This is the left wall of a small tracked vehicle's hull. Measured from the middle of its lower edge, with y rearward, the steel floor runs to y = ±470 and both ends rise upright to 212 mm; the front then slopes back at 43° and the rear at 40°. A removable deck comes up from below against this wall: its edge gasket is 22 mm wide, centred 17 mm inboard, with its top at 286.6 mm, and has five M6 threads 184 mm apart. A drive shaft's bearing sits at y = 340, 65 mm up, with four M10 screws on an 83 mm square and up to 4.6 kN on it. Track frames bolt on at y = -165 and 135, 74 mm up, each with four M10 on 70 x 52 mm. Plates of 6 mm back these places. Warm air must escape above the track, whose top is 200 mm up. Rain and mud; 200 a year.

One 3 mm sheet of S235, cut by laser, does this with a single fold. The bearing's 4.6 kN on four M10 screws presses on 4 x 10 x 3 mm of wall, or 38 MPa, before the backing plate takes its share.

The deck needs something to be drawn against, so I fold the top edge inward into a flange 30 mm wide. Its underside is at 286.6 mm, and it covers the whole gasket. Five 6.6 mm holes take the deck's screws. The flange's free corners are rounded to 12 mm.

The shaft passes through a 50 mm hole, and all M10 screws get 11 mm holes. For air I cut two groups of three slots, 62 x 3 mm, 242 mm up and 260 mm either side of the middle, so they are clear above the track. All holes are cut in the flat, in the same set-up as the outline.

CAD program (CadQuery, mm):

```python
"""Left side. The origin is the middle of the outer face's lower edge."""

import math
import cadquery as cq

SIDES = (1, -1)  # left, right
CLEAR = {3: 3.4, 4: 4.5, 5: 5.5, 6: 6.6, 8: 9, 10: 11, 12: 13.5}  # ISO 273 medium
WASHER = (6.4, 12, 1.6)  # ISO 7089 M6
HULL_X, HULL_Y = 305, 470  # half width, half length
HULL_FLOOR, HULL_CREASE, DECK_Z = 70, 282, 355
SLOPE = 43
SIDE_T = 3
DECK_Y = HULL_Y - (DECK_Z - HULL_CREASE) / math.tan(math.radians(SLOPE))
FLANGE_Z, FLANGE_W, FLANGE_R = DECK_Z + WASHER[2] + SIDE_T, 30, 12  # the side walls' top flanges lie over the deck
VENT_L, VENT_W, VENT_PITCH = 62, 3, 10
SIDE_VENT_Y = 260
SIDE_VENT_Z = 312
EDGE_X, EDGE_PITCH = 288, 184
EDGE_YS = [k * EDGE_PITCH for k in range(-2, 3)]
CROSS_YS = (-165, 135)
TRACK_PITCH = 70
LINKS = 31
TEETH = 10
IDLER_R = 100
BELT_T = 16
LUG_H = 19
AXLE_Z = IDLER_R + BELT_T + LUG_H
WHEELBASE = (LINKS - TEETH) * TRACK_PITCH / 2
IDLER_Y = -395
SPROCKET_Y = IDLER_Y + WHEELBASE
STUB_Z = 144
MOUNT_DY = 70
MOUNT_DZ = 52
UCF_BOLTS = 83
SHAFT_HOLE = 50


def grid(dx, dy, about=(0, 0)):
    return [(about[0] + i * dx / 2, about[1] + j * dy / 2) for i in SIDES for j in SIDES]


MOUNT_SCREWS = [p for y in CROSS_YS for p in grid(MOUNT_DY, MOUNT_DZ, (y, STUB_Z))]

crease, top = HULL_CREASE - HULL_FLOOR, FLANGE_Z - HULL_FLOOR
bend = top - 2 * SIDE_T

wall = (
    cq.Workplane("YZ")
    .polyline([(-HULL_Y, 0), (HULL_Y, 0), (HULL_Y, crease), (DECK_Y, bend), (-DECK_Y, bend), (-HULL_Y, crease)])
    .close()
    .pushPoints([(SPROCKET_Y, AXLE_Z - HULL_FLOOR)])
    .circle(SHAFT_HOLE / 2)
    .pushPoints([(y, z - HULL_FLOOR) for y, z in MOUNT_SCREWS + grid(UCF_BOLTS, UCF_BOLTS, (SPROCKET_Y, AXLE_Z))])
    .circle(CLEAR[10] / 2)
    .pushPoints([(s * SIDE_VENT_Y, SIDE_VENT_Z - HULL_FLOOR + k * VENT_PITCH) for s in SIDES for k in (-1, 0, 1)])
    .slot2D(VENT_L, VENT_W)
    .extrude(-SIDE_T)
)

flange = (
    cq.Workplane("XZ")
    .moveTo(0, bend - SIDE_T)
    .lineTo(0, bend)
    .tangentArcPoint((-2 * SIDE_T, top), relative=False)
    .lineTo(-FLANGE_W, top)
    .lineTo(-FLANGE_W, top - SIDE_T)
    .lineTo(-2 * SIDE_T, top - SIDE_T)
    .tangentArcPoint((-SIDE_T, bend), relative=False)
    .lineTo(-SIDE_T, bend - SIDE_T)
    .close()
    .extrude(DECK_Y, both=True)
    .edges("|Z and <X")
    .fillet(FLANGE_R)
    .faces(">Z")
    .workplane(origin=(0, 0, top))
    .pushPoints([(EDGE_X - HULL_X, y) for y in EDGE_YS])
    .hole(CLEAR[6], SIDE_T)
)

result = wall.union(flange)
```
